Design the body of a compact 48 V servomotor, used for both wheels and the lift of a mobile robot; 900 are needed a year. From the mounting face, which has a 50 mm spigot and four M4 on a 70 mm circle, a 608 bearing (22 x 7) lies at 0 to 7 mm and a 60 mm stator stack at 13 to 23. The stator's windings, 56.4 mm across, stand 4.5 mm out at each end. A rear shield, 78 mm across with a 60 mm spigot 4 mm long, closes the motor at 34 mm, with four M4 on the same 70 mm circle. On the wheels, four more M4 bolts run from the shield to a gearbox, 22.5 degrees beside those. One 5 mm cable leaves sideways behind the stator. Peak torque is 1.4 N m.

Bearing and stator must share one axis, so I turn the piece from 6061 bar and bore the bearing seat and the 60.05 mm stator bore in one chucking. The aluminium also leads the stator's heat to the mounting face.

The stator is bonded in against a 1 mm ledge at 13 mm. At 1.4 N m the bond carries 47 N over 1,885 mm², which is almost nothing. Ahead of the ledge a 58 mm bore leaves 0.8 mm round the windings.

The outside is 78 mm, like the shield. That leaves a 9 mm wall, in which the 70 mm circle runs near the middle. Both ends have four blind M4 threads, 10 mm deep, so the motor stays closed when it is taken off its mounting. The 4.5 mm holes for the gearbox bolts pass between them. An 8 mm side hole at 26 mm takes the cable and a rubber sleeve.

CAD program (CadQuery, mm):

```python
"""Motor housing. Its rear threads take the screws that close the motor; its front threads hold it on the lift's base."""

import math
import cadquery as cq

DOWN = (0, 0, -1)
CLEAR = {3: 3.4, 4: 4.5, 5: 5.5, 6: 6.6, 8: 9}  # clearance holes
PITCH = {3: 0.5, 4: 0.7, 5: 0.8, 6: 1, 8: 1.25}
LEAD_IN = 0.5
MOTOR_D, MOTOR_SPIGOT, MOTOR_PCD = 78, 50, 70  # 60 mm servo flange: 50 spigot, four M4 on 70
MOTOR_TAP, BOLT_TURN = 10, 22.5  # threads in both ends of the housing; the bolts to a gearbox pass so many degrees beside them
STATOR_D = 60
STATOR_Z = 13
HOUSING_L = 34
B608 = (8, 12.5, 22, 7)  # bore, inner ring, outside, width
POWER_HOLE_Z = 26
LEAD_HOLE = 8


def ring(pcd, count=4, start=45):
    """Places on a bolt circle."""
    turns = [math.radians(start + 360 * k / count) for k in range(count)]
    return [(pcd / 2 * math.cos(a), pcd / 2 * math.sin(a)) for a in turns]


MOTOR_SCREWS, MOTOR_BOLTS = (ring(MOTOR_PCD, 4, 45 + k * BOLT_TURN) for k in (0, 1))


def section(*corners):
    """Half the section of a turned piece. A corner is (diameter, z) or (diameter, z, chamfer)."""
    points = [cq.Vector(c[0] / 2, c[1]) for c in corners]
    outline = []
    for k, (corner, point) in enumerate(zip(corners, points)):
        beside = (points[k - 1], points[(k + 1) % len(points)])
        outline += [point + (p - point).normalized() * corner[2] for p in beside] if len(corner) > 2 else [point]
    return cq.Workplane("XZ").polyline([(p.x, p.y) for p in outline]).close()


def drill(body, plane, places, d, depth):
    """Holes from a plane into the body, against the plane's normal."""
    return body.copyWorkplane(cq.Workplane(plane)).pushPoints(places).hole(d, depth)


def tap_blind(body, plane, places, d, depth):
    """A thread of that depth, in a core hole that goes three pitches further."""
    body = drill(body, plane, places, d, depth)
    return drill(body, plane, places, round(d - PITCH[d] + 0.01, 1), depth + 3 * PITCH[d])


def level(z):
    return cq.Plane((0, 0, z), (1, 0, 0), (0, 0, 1))


def underside(z):
    return cq.Plane((0, 0, z), (1, 0, 0), DOWN)


seat, wide = B608[2], B608[3]
housing = section(
    (seat - 4, -2.5), (MOTOR_SPIGOT - 0.03, -2.5, LEAD_IN), (MOTOR_SPIGOT - 0.03, 0), (MOTOR_D, 0, LEAD_IN),
    (MOTOR_D, HOUSING_L, LEAD_IN), (STATOR_D + 0.05, HOUSING_L, LEAD_IN), (STATOR_D + 0.05, STATOR_Z), (STATOR_D - 2, STATOR_Z),
    (STATOR_D - 2, wide), (seat, wide, LEAD_IN), (seat, 0), (seat - 4, 0),
).revolve(360, (0, 0, 0), (0, 1, 0))
for end in (level(HOUSING_L), underside(0)):
    housing = tap_blind(housing, end, MOTOR_SCREWS, 4, MOTOR_TAP)
housing = drill(housing, level(HOUSING_L), MOTOR_BOLTS, CLEAR[4], HOUSING_L)
housing = drill(housing, cq.Plane.named("YZ", origin=(MOTOR_D / 2, 0, 0)), [(0, POWER_HOLE_Z)], LEAD_HOLE, 12)

result = housing
```
